- Carries an emergency stop button under the end of a tracked robot's deck, facing outward.
- Datum: the button's axis. The underside of the deck's end rail, flat and 40 wide, is 50 above it.
- The button fits a 22 mm panel hole and has a 40 mm head. Behind the panel sits a contact block, 40 mm square, which should be shielded from the front.
- Someone may hit the button with 200 N.
- Rain, mud and thrown stones.
- 400 a year.

A blow of 200 N on the button, 50 mm below the rail, bends the plate's top edge by 10 N m. With a width of 60, a 3 mm plate sees 111 MPa. At 2 mm it would be 250, above the yield of S235, and the plate would stay bent.

The 60 mm width covers the contact block with 10 mm to spare on each side. The plate reaches 27 below the axis, 7 past the block. Its lower corners are rounded to 12 mm, since people reach for this spot in a hurry.

It is a flat laser-cut blank, 77 high, welded by its top edge under the rail. The panel hole is 22.4, so the button's thread enters easily.

The part in build123d (millimetres):

```python
"""Stop plate. Hangs from an end rail; the origin is the button's axis."""

from build123d import *

TUBE_H = 20
DECK_TOP = 395
DECK_UNDER = DECK_TOP - TUBE_H
PORT_PLAY = 0.4
STOP_Z = 325
STOP_THREAD = 22
STOP_PLATE_W, STOP_PLATE_T, STOP_PLATE_DROP = 60, 3, 27

with BuildPart() as plate:
    with BuildSketch() as outline:
        with Locations((0, -STOP_PLATE_DROP)):
            Rectangle(STOP_PLATE_W, DECK_UNDER - STOP_Z + STOP_PLATE_DROP, align=(Align.CENTER, Align.MIN))
        fillet(outline.vertices().group_by(Axis.Y)[0], 12)
        Circle((STOP_THREAD + PORT_PLAY) / 2, mode=Mode.SUBTRACT)
    extrude(amount=STOP_PLATE_T / 2, both=True)

result = plate.part
```
